Design the ring that surrounds a propeller on a small underwater vehicle. It guards the blades and raises the thrust at low speed.

Take the mounting face as datum, with the water flowing away from it. A three-armed carrier lies against that face and has 3.4 mm holes at 59.5 mm radius, 120 degrees apart, for M3 screws. The propeller is 107.6 mm in diameter; its tips sweep from 9 to 23 mm beyond the face, and its hub ends at 28 mm. A frame rod runs parallel to the axis beside the first 14 mm of the ring, its near side 64 mm from the axis.

Thrust is about 50 N along the axis, and the ring will be knocked against piles and hulls. It lives in sea water. Three per vehicle, 18 a year.

The ring must stay round close to the blade tips, so I turn it from thick 6061 tube, with the bore cut true to the mounting face.

A bore of 110 mm leaves 1.2 mm at the tips. It stays cylindrical for 28 mm, to the end of the hub, then opens to 111 mm at the exit, 42 mm from the face. The inlet edge is rounded by 2.5 mm, which about halves the entry loss of a sharp edge. Water drawn in from the side still breaks away there: to follow the edge it would need a radius of about 16 mm, twice the wall.

The wall is thickest at the inlet, 8 mm, because three M3 threads 5 mm deep go in there. The outside is 126 mm for the first 4 mm, which passes the frame rod with about 1 mm to spare. That is tight, so the frame must be welded in a jig. From there the outside tapers to 115 mm and leaves a 2 mm edge at the exit, which saves weight.

CAD program (CadQuery, mm):

```python
"""Thruster duct. Its mounting face is at z = 40, and the water flows toward +z."""

import math
import cadquery as cq

PITCH = {2.2: 0.99, 2.5: 0.45, 3: 0.5, 4: 0.7, 5: 0.8, 6: 1, 8: 1.25, 10: 1.5, 14: 1.5}  # thread pitches by diameter; only M3 is used here
CAP_THREAD = 5
NOSE_L = 36
HUB_Z = 43
HUB_L = 25
SPIDER_T = 4
ARMS = 3
DUCT_Z = NOSE_L + SPIDER_T
DUCT_D, DUCT_BORE, DUCT_L, DUCT_LIP, DUCT_EXIT_D, DUCT_SCREW_R = 126, 110, 42, 4, 115, 59.5


def half_section(*points):
    """Radius and height of a turned piece's corners."""
    return cq.Workplane("XZ").polyline(points).close()


def pilot_depth(d, thread):
    return thread + math.ceil(4 * PITCH[d]) / 2


def tapped(d, thread):
    """A blind tapped hole below z = 0: the thread at its major diameter, and the tap drill's hole beyond it."""
    core, deep = round(d - PITCH[d], 1) / 2, pilot_depth(d, thread)
    return half_section(
        (0, 1), (d / 2, 1), (d / 2, -thread), (core, -thread), (core, -deep), (0, -deep - 0.6 * core)
    ).revolve(360, (0, 0, 0), (0, 1, 0))


throat, lip, exit_z = DUCT_BORE / 2, DUCT_D / 2, DUCT_Z + DUCT_L
duct = (
    half_section(
        (throat, DUCT_Z),
        (lip, DUCT_Z),
        (lip, DUCT_Z + DUCT_LIP),
        (DUCT_EXIT_D / 2, exit_z),
        (DUCT_EXIT_D / 2 - 2, exit_z),
        (throat, HUB_Z + HUB_L),
    )
    .revolve(360, (0, 0, 0), (0, 1, 0))
    .faces(">Z").edges().fillet(0.8)
    .faces("<Z").edges(cq.selectors.RadiusNthSelector(0)).fillet(2.5)
    .faces("<Z").edges(cq.selectors.RadiusNthSelector(-1)).fillet(1.5)
)

screw_hole = tapped(3, CAP_THREAD).val()
mounting_face = cq.Plane(origin=(0, 0, DUCT_Z), xDir=(1, 0, 0), normal=(0, 0, -1))
screw_holes = (
    cq.Workplane(mounting_face)
    .polarArray(DUCT_SCREW_R, 0, 360, ARMS)
    .eachpoint(lambda loc: screw_hole.moved(loc), useLocalCoordinates=True)
)
for hole in screw_holes.vals():
    duct = duct.cut(cq.Workplane(obj=hole))

result = duct
```
